In a water-jet vacuum pump, this body turns a 6 mm jet at 17 m/s into suction of up to 0.098 MPa. It hangs under water from the nozzle. Heights are downward from the underside of the nozzle's collar: a lock nut takes the first 6 mm, a plain 16 mm neck with a 2 mm thick O-ring runs to 9.8, an M18 x 1.5 thread to 17.8, and the tip, 8.4 mm outside, is at 31. A 5 mm bore air hose must attach at the side, and its heading is set during assembly. At the lower end a cup with an M22 x 1.5 inside thread, 9.5 mm deep, screws on. 10,000 a year.

The air port sits 5 mm above the nozzle's tip, so gas enters round the nozzle and is carried down. The chamber narrows to an 8 mm throat that starts 8 mm below the tip. The throat is 22 mm long, for jet and gas to mix. A 49 mm diffuser then opens to 16 mm at about 4.4° a side and turns speed back into pressure.

Two core pins meet at the throat's upper end, and a third shapes the port and pulls out sideways. The lower pin pulls straight down. The upper one also forms the M18 x 1.5 inside thread, so it has to be unscrewed.

The thread's crests leave 16.4 mm, so a chamber as wide as the thread's 18 mm would trap the upper pin by 0.8 mm a side. The chamber therefore starts at 16.2 mm and tapers to 15.8 mm at the nozzle's tip. The thread above it runs on to 20 mm below the collar (z = 90 in the program), 2.2 mm past the end of the nozzle's thread, so that the body can be aimed within a turn, 1.5 mm, before the nozzle meets the narrower chamber. The body thus suits moulded PP.

The port has to be aimed, so the seal can't depend on a shoulder. A 19.2 mm bore at the top closes on the O-ring round the 16 mm neck, a gap of 1.6 mm for 2 mm rubber. It seals at any angle, and the nut then locks the thread.

The throat's wall is about 3 mm, as at the ends, but the throat is only 14 mm across outside, where they are 22 to 25 mm, so two fins 2.2 mm thick stiffen it.

CAD program (CadQuery, mm):

```python
"""Ejector body. z = 0 is its lower end and z runs up; the underside of the nozzle's collar is at z = 110."""

import cadquery as cq

RIB = 2.2
JOINT_D = 18
JOINT_L = 9
JOINT_OD = 25
RING_SEAT = (1.8, 1.2)
GLAND_D = 19.2
GLAND_H = 2.8
LEAD_IN = 0.8
THREAD_END = 90  # 2.2 past the end of the nozzle's thread, for aiming
CHAMBER_D = (16.2, 15.8)  # narrower than the thread's crests, 16.4, so that the upper core pin comes out
NOZZLE_L = 25
THROAT_D = 8
THROAT_L = 22
DIFFUSER_D = 16
EJECTOR_H = 104
PORT_Z = 84
SILENCER_THREAD = 22
SMALL_BARB = (5, 6, 11)
SMALL_BORE = 3
BARB_L = SMALL_BARB[2]


def turned(points):
    """A round body from its outline (radius, z), closed along the axis."""
    return (
        cq.Workplane("XZ")
        .polyline([(0, points[0][1]), *points, (0, points[-1][1])])
        .close()
        .revolve(360, (0, 0, 0), (0, 1, 0))
    )


def barb(z, way=1, size=SMALL_BARB):
    """Outline of a hose barb with two crests, from its root at z to its tip."""
    hose, crest, length = size
    root = 1.03 * hose
    return [(d / 2, z + way * f * length) for d, f in ((root, 0), (root, 0.25), (crest, 0.37), (root, 0.6), (crest, 0.72), (hose, 1))]


def spigot(z, way, d=JOINT_D, length=JOINT_L):
    """Outline of a male thread, from its shoulder at z."""
    return [(d / 2, z), (d / 2, z + way * (length - 0.7)), (d / 2 - 0.7, z + way * length)]


def socket(z, way, d=JOINT_D, length=JOINT_L, seat=RING_SEAT):
    """Outline of a female thread, from its mouth at z, where the O-ring lies."""
    wide, deep = seat
    return [(d / 2 + wide, z), (d / 2 + wide, z + way * deep), (d / 2, z + way * deep), (d / 2, z + way * (length + 1))]


def sideways(shape):
    """Lay a turned body along +X at the height of the port."""
    return shape.rotate((0, 0, 0), (0, 1, 0), 90).translate((0, 0, PORT_Z))


THROAT_Z, PORT_TIP, GLAND_L = EJECTOR_H - NOZZLE_L - THROAT_D, JOINT_OD / 2 + BARB_L, GLAND_H + JOINT_L
CHAMBER = [(GLAND_D / 2 + 0.5, EJECTOR_H), *socket(EJECTOR_H - LEAD_IN, -1, JOINT_D, GLAND_L - LEAD_IN, ((GLAND_D - JOINT_D) / 2, GLAND_H - LEAD_IN)), (JOINT_D / 2, THREAD_END), (CHAMBER_D[0] / 2, THREAD_END), (CHAMBER_D[1] / 2, EJECTOR_H - NOZZLE_L), (THROAT_D / 2, THROAT_Z)]
THROAT = [(THROAT_D / 2, THROAT_Z), (THROAT_D / 2 + 0.2, THROAT_Z - THROAT_L), (DIFFUSER_D / 2, 0)]
PORT_BORE = [(SMALL_BORE / 2 + 0.1, PORT_TIP), (SMALL_BORE / 2 - 0.05, 6)]

r = JOINT_OD / 2

# vacuum chamber, throat and diffuser
body = turned([(r, EJECTOR_H), (r, PORT_Z + 5), (r - 0.7, PORT_Z - 6), (7, THROAT_Z - 2), (7, THROAT_Z - THROAT_L), (10.2, JOINT_L + 4), (r, JOINT_L + 2), (r, JOINT_L), *spigot(JOINT_L, -1, SILENCER_THREAD)])

# two fins stiffen the throat
fins = cq.Workplane("XY", origin=(0, 0, JOINT_L + 1)).box(
    2 * r - 2, RIB, PORT_Z - JOINT_L - 6, centered=(True, True, False)
)

result = (
    body.union(fins)
    .union(sideways(turned([(barb(r)[0][0], 0), *barb(r)[1:]])))
    .cut(sideways(turned(PORT_BORE)))
    .cut(turned(CHAMBER + THROAT[1:]))
)
```
